Inside a hand-held puzzle cube is a ball of sliding pieces, held together by sprung caps. This is the cap that spins and slides on its screw, 600,000 a year. Distances run from the ball's middle along the screw. A core arm ends at 12 mm and must not be touched. The screw's plain 3 mm shank runs from 13 to 21 mm, where its 6 mm head starts. Under the head lie a 6 x 0.5 mm washer and a spring, 4.5 mm across and 6 mm long, that pushes the cap inward with 3.7 N. The pieces to be held down have a spherical top of 18.5 mm radius and stay 4.2 mm clear of the axis. Outer tiles pass at 23 mm radius. Neighbours sweep four cones about the cross axes, of 40° half angle, with apexes 12.9 mm beyond the middle. The cap should lift at least 0.7 mm, then stop firmly and hold 52 N.

All the spring's force should reach the pieces below, so the cap's underside is a sphere of exactly their 18.5 mm radius, and its 8 mm stem ends at 13 mm, 1 mm short of the core. The outside has a 22.1 mm radius, 0.9 mm inside the tiles, and still clears them by 0.1 mm at the full lift of 0.8 mm. With a 22.5 mm radius the cap would rub on tiles that stay down after 0.5 mm of lift, 0.2 mm short of the 0.7 mm asked. The neighbours' four cones, widened by 0.2 mm for play, cut the cap square, with corners rounded to 4 mm.

It is injection moulded in ABS, and one stepped pin forms the whole bore: 3.2 mm to run on the shank, 5.2 mm for the spring from a floor at 14.5 mm, and 6.8 mm for washer and head. The last step lies at 19.7 mm, 0.8 mm below the washer, and is the stop. There 52 N bears on a ring of about 6 mm², or 9 MPa, which ABS carries.

A ring-shaped dish in the top thins the 3.6 mm cap to about 2 mm, close to the other walls, so that it cools evenly.

CAD program (FreeCAD, mm):

```python
"""Free centre."""

from math import radians, sqrt, tan

import FreeCAD as App
import Part
from FreeCAD import Vector

SIDE = 50
HALF = SIDE / 2
INSIDE_R = 0.5
DRAFT = 0.6
BALL_R = 22.5  # the neighbours' cones are set out on it
DOME_R = 22.1  # the cap's own outside, which clears the tiles over the whole lift
TRACK_R = 18.5
RIM_R = 0.4
CAP_W, CAP_R, FLANK = 21, 4, 40  # a cap's width at BALL_R, corner radius and flank angle
WING_W = 8
HEAD_H = 1
HEAD_TOP = 22
WASHER_T = 0.5
SPRING_L = 6
SCREW_Z = HEAD_TOP - HEAD_H
WASHER_Z = SCREW_Z - WASHER_T
SPRING_Z = WASHER_Z - SPRING_L
RECESS_D = 6.8
LIFT = 0.8  # a centre rises this far, then meets its washer
STEM_Z, STEM_BORE, SPRING_BORE, SEAT_R = 13, 3.2, 5.2, 0.3
DISH_R, DISH_W, DISH_Z, DISH_SLOPE = 5.5, 2, 19.2, 45


def ball(radius):
    # Lying on its side, so that its poles and seam stay clear of the cap
    return Part.makeSphere(radius).rotated(Vector(0, 0, 0), Vector(1, 0, 0), 90)


def track_cone():
    """The cone about x inside which the neighbours turn past the cap."""
    slope = tan(radians(FLANK))
    apex = CAP_W / 2 - sqrt(BALL_R**2 - (CAP_W / 2) ** 2) / slope
    cone = Part.makeCone(-apex * slope, (HALF - apex) * slope, HALF)
    return cone.rotated(Vector(0, 0, 0), Vector(0, 1, 0), 90)


# A square cap on a stem that turns on the screw's plain shank and stops short of the core,
# so the whole force of the spring goes onto the pieces below
dish_h = BALL_R - DISH_Z
flare, lean = (dish_h * tan(radians(angle)) for angle in (DISH_SLOPE, DRAFT))

above = Part.makeBox(SIDE, SIDE, HALF, Vector(-HALF, -HALF, STEM_Z))
centre = ball(DOME_R).cut(ball(TRACK_R)).common(above)
for angle in (0, 90, 180, 270):
    centre = centre.cut(track_cone().rotated(Vector(0, 0, 0), Vector(0, 0, 1), angle))

# The edges in which two cones meet lie on the diagonals
corners = [e for e in centre.Edges if abs(e.CenterOfMass.x * e.CenterOfMass.y) > 1]
centre = centre.makeFillet(CAP_R, corners)

stem_h = DISH_Z - STEM_Z
stem = Part.makeCone(
    WING_W / 2 - stem_h * tan(radians(DRAFT)), WING_W / 2, stem_h, Vector(0, 0, STEM_Z)
)
centre = centre.fuse(stem)

for diameter, floor in ((STEM_BORE, STEM_Z), (SPRING_BORE, SPRING_Z), (RECESS_D, WASHER_Z - LIFT)):
    depth = HALF - floor
    bore = Part.makeCone(
        diameter / 2, diameter / 2 + depth * tan(radians(DRAFT)), depth, Vector(0, 0, floor)
    )
    centre = centre.cut(bore)

steps = [f.OuterWire.Edges[0] for f in centre.Faces if isinstance(f.Surface, Part.Plane)]
centre = centre.makeFillet(SEAT_R, steps)

# The outermost spherical face
spheres = [f for f in centre.Faces if isinstance(f.Surface, Part.Sphere)]
dome = max(spheres, key=lambda f: f.Surface.Radius)
centre = centre.makeFillet(RIM_R, dome.Edges)

dish_base = Vector(0, 0, DISH_Z)
dish = Part.makeCone(DISH_R + DISH_W, DISH_R + DISH_W + flare, dish_h, dish_base)
dish = dish.cut(Part.makeCone(DISH_R, DISH_R - lean, dish_h, dish_base))
dish = dish.makeFillet(
    INSIDE_R, [e for e in dish.Edges if abs(e.CenterOfMass.z - DISH_Z) < 1e-4]
)

result = centre.cut(dish)
Part.show(result)
```
